The base of a pipe cutting machine is a welded frame of steel box tube. On each long side, the middle bay must be closed, so that hands and plastic dust stay away from the hoses, air valves and drag chain inside.

- The opening is 830 mm wide and 320 mm high. The tubes round it are 80 mm deep, with corners rounded to 6 mm.
- The panel's face lies 4 mm behind the tubes' outer faces. Nothing may stand out past the tubes, inward or outward.
- Its edges must meet the flat sides of the tubes all round. It never has to come off.
- It carries no machine load, only a knee or a boot that leans on it.
- It stands indoors, in dry, static-charged dust.
- Each machine needs two, which makes 120 a year.

The panel only has to fill a bay and stand a knee, so I make it a shallow pan of 2 mm DC01, laser-cut and bent four times. At 120 a year that needs no tool of its own, and the steel welds readily to the tubes.

The outline is 828 × 318 mm, 2 mm less than the opening in length and height. A pan of the full 830 × 320 mm would have no play: a welded bay can easily come out 1 mm small, and the pan would then not go in, nor can its bent edges be trimmed. The tack welds bridge the 1 mm that this leaves on each side, and paintable seam sealer closes it between them against the dust. All four edges are folded inward into lips 20 mm deep. A flat sheet of this size would bow between its tack welds; the lips keep the edges straight. They also give the welds something to hold: beyond the bend, 16 mm of each lip runs flat along the tube, 1 mm off it and clear of its rounded corner. At 20 mm, they stay well within the tubes' depth of 80 mm.

Each lip ends 4 mm short of the corner, so that it does not run into its neighbour when it is folded. Weld closes the small gap that this leaves.

CAD program (OpenSCAD, mm):

```openscad
// Middle panel.

$fn = 96;

BASE_L = 2950;
BASE_Z = 100;
TUBE = 80;
SILL_H = 100;
BEAM_TOP = 520;
SILL_TOP = BASE_Z + SILL_H;
END_BAY = 900;
MID_BAY = BASE_L - 4 * TUBE - 2 * END_BAY;
PANEL_T = 2;
PANEL_LIP = 20;
PANEL_PLAY = 1;  // on each side, as a welded bay can come out small

length = MID_BAY - 2 * PANEL_PLAY;
height = BEAM_TOP - SILL_TOP - 2 * PANEL_PLAY;

// A block below y = 0 with its two upper corners rounded.
module outline(w, h, r) {
    hull() {
        for (x = [r - w / 2, w / 2 - r])
            translate([x, -r]) circle(r);
        translate([-w / 2, -h]) square([w, 1]);
    }
}

// The section of a sheet with a lip down each side, bent with an inside radius of t.
module folded(w, lip, t) {
    difference() {
        outline(w, lip, 2 * t);
        translate([0, -t]) outline(w - 2 * t, lip, t);
    }
}

// A sheet with its face on z = 0 and four lips folded toward -z.
module pan(w, h, lip, t) {
    rotate([90, 0, 0])
        linear_extrude(h - 4 * t, center = true) folded(w, lip, t);
    rotate([90, 0, 90])
        linear_extrude(w - 4 * t, center = true) folded(h, lip, t);
}

pan(length, height, PANEL_LIP, PANEL_T);
```
